A 240 kg welding arm stands on a hollow square post, 350 mm across outside, and this part is one side of it, used four times. It fills the 929 mm between a level foot plate and a level cap plate and meets its two neighbours at the corners; on one of the four sides a 101.6 mm square tube, 260 mm long, stands upright against the outside, flush with a corner and centred 335 mm above the foot plate. The arm's hardest stop bends the post with 2.5 kN m, and the torch, 2 m away, should then move by no more than about 0.1 mm from the post's own bending; 600 are needed a year, for indoor use.

Stiffness settles the wall, not strength. With 9.53 mm plate the post's second moment of area is 2.5 × 10⁸ mm⁴, so 2.5 kN m over 929 mm turns its top by 4.4 × 10⁻⁵ rad, or 0.09 mm at 2 m. Plate of half that thickness would nearly double this.

Each wall is 340.5 mm wide, the post's width less one plate thickness. One edge covers its neighbour and the other butts against the next wall, pinwheel fashion. All four are then the same piece. But the covering edge ends flush with the next wall's outer face, and the cap plate, 350 mm square, ends flush with the post, so neither seam offers an outside edge for a fillet weld. The part as drawn lacks the bevels that these seams need: before welding, the butting edge and the top edge must each get one of 5 mm at 45° on the outside. Under the cap, 5 mm of weld sees only 3.2 MPa.

A window of 150 × 80 mm lies near the foot, in the middle of the post's side. Even there the four walls leave about 930 cm³ of section modulus, and the stress is 2.7 MPa.

S235 plate is laser-cut to size, bevelled with a grinder and welded without further machining. The tube needs only the flat outside face, with the corner seam behind it ground flush.

The part in CadQuery (millimetres):

```python
"""Pedestal wall, lying on its inner face: y runs up from the foot plate, x = 0 is the middle of the post's side, and the edge at -x butts against the next wall."""

import cadquery as cq

MOUNT_Z = 1170  # top of the pedestal
SKIM = 1.5
FRAME_Z = 192
WALL_T = 9.53
MID_T = 12.7
PEDESTAL = 350

TOP_STOCK = 25.4
TOP_T = TOP_STOCK - SKIM
PEDESTAL_H = MOUNT_Z - TOP_T - FRAME_Z - 2 * MID_T

window = (
    cq.Workplane("XY")
    .center(0, 62)
    .rect(150, 80)
    .extrude(WALL_T)
    .edges("|Z")
    .fillet(8)
)

wall = (
    cq.Workplane("XY")
    .center(WALL_T / 2, PEDESTAL_H / 2)
    .rect(PEDESTAL - WALL_T, PEDESTAL_H)
    .extrude(WALL_T)
    .cut(window)
)

result = wall
```
